Under the carrying run of a conveyor belt we need a surface for the belt to slide on, which also ties the bed's two sides together. One off; the load is a doll of 10 N.

Datum is the bed's tilt axis, u forward and w up. The belt is 116 wide and its underside runs at w 15.5. It goes round three rollers, given as centre and diameter:
- (-85, 1.5), 28
- (232.6, -6), 12.7
- (262, 10.5), 10

The returning run passes below, then rises from the second roller to the third. The second roller is 114 long and has 0.5 of end play each way; where its ends pass out under the side rails they are 11 in diameter at most.

The side rails' inner faces stand at 59 to each side of the middle. M3 screws come in through them at (-55, 5.8), (14, 4.8) and (205, 5.8). Once the belt is on, no tool reaches the inside.

A channel with its open side down does both jobs: the top carries the belt and the two flanges meet the side rails. It is cut by laser and folded from one 5052 sheet, 118 wide outside and 15.5 high.

The screws need threads inside that nobody has to hold, so each flange has three 4.2 mm seats for clinch nuts. They set the gauge: 1.21 mm is the thinnest stock sheet that takes them. The load hardly matters, since 10 N in the middle of the longest bay gives only 10 x 191/4 = 480 N mm.

The pan runs from u -62 to 254. That leaves 9 mm to the rear roller and 3 mm to the nose roller, so the belt is backed almost to the front.

The flanges end at w 0, well above the returning belt. The second roller reaches w 0.35, but it lies between the flanges with 0.8 mm to spare at each side, or 0.3 mm when its end play is all to one side. Its ends pass 0.5 mm below them. Near the nose the belt rises to within about 0.25 mm of a square corner, so the front lower corners are cut off by 6 mm.

The model, in build123d:

```python
"""Slider pan."""

from build123d import *

LIGHT = 1.21  # the thinnest sheet that takes clinch nuts and standoffs
CLINCH = (4.2, 0.9, 6.3, 1.5)  # self-clinching nut M3: shank and body
BELT_T = 1.5
BELT_TOP = 17
PAN_Y, PAN_U, PAN_LOW, PAN_TOP = 59, (-62, 254), 0, BELT_TOP - BELT_T
PAN_BOLTS = [(-55, 5.8), (14, 4.8), (205, 5.8)]


def frame_at(point, z_dir=(0, 0, 1), x_dir=None):
    z_dir = Vector(z_dir).normalized()
    return Plane(point, x_dir or ((0, 0, 1) if abs(z_dir.X) > 0.9 else Vector(1, 0, 0) - z_dir * z_dir.X), z_dir).location


def holes(d, points, along=(0, 0, 1), reach=400):
    """Through holes in the part that is being built."""
    with Locations(*[frame_at(p, along) for p in points]):
        Cylinder(d / 2, reach, mode=Mode.SUBTRACT)


def folded(points, t, plane):
    """The section of a sheet folded one way at an inside radius of its thickness; points run along its middle."""
    middle = [Vector(p) for p in points]
    legs = [(b - a).normalized() for a, b in zip(middle, middle[1:])]
    inward = [legs[0].cross(legs[1]).normalized().cross(leg) for leg in legs]
    with BuildSketch(plane) as s:
        with BuildLine():
            for r in (t, 2 * t):
                at = middle[0] + inward[0] * (1.5 * t - r)
                for corner, a, b in zip(middle[1:], inward, inward[1:]):
                    centre = corner + (a + b) / (1 + a.dot(b)) * 1.5 * t
                    Line(at, centre - a * r)
                    ThreePointArc(centre - a * r, centre - (a + b).normalized() * r, at := centre - b * r)
                Line(at, middle[-1] + inward[-1] * (1.5 * t - r))
            for end in (0, -1):
                Line(middle[end] - inward[end] * t / 2, middle[end] + inward[end] * t / 2)
        make_face()
    return s.sketch


X = Vector(1, 0, 0)
Y = Vector(0, 1, 0)

y, top = PAN_Y - LIGHT / 2, PAN_TOP - LIGHT / 2
with BuildPart() as p:
    extrude(folded([(-y, PAN_LOW), (-y, top), (y, top), (y, PAN_LOW)], LIGHT, Plane.YZ.offset(PAN_U[0])), PAN_U[1] - PAN_U[0], dir=X)
    chamfer(p.edges().filter_by(Axis.Y).group_by(Axis.X)[-1].group_by(Axis.Z)[0], 6)  # clears the belt's rise to the nose
    holes(CLINCH[0], [(u, 0, w) for u, w in PAN_BOLTS], Y)

result = p.part
```
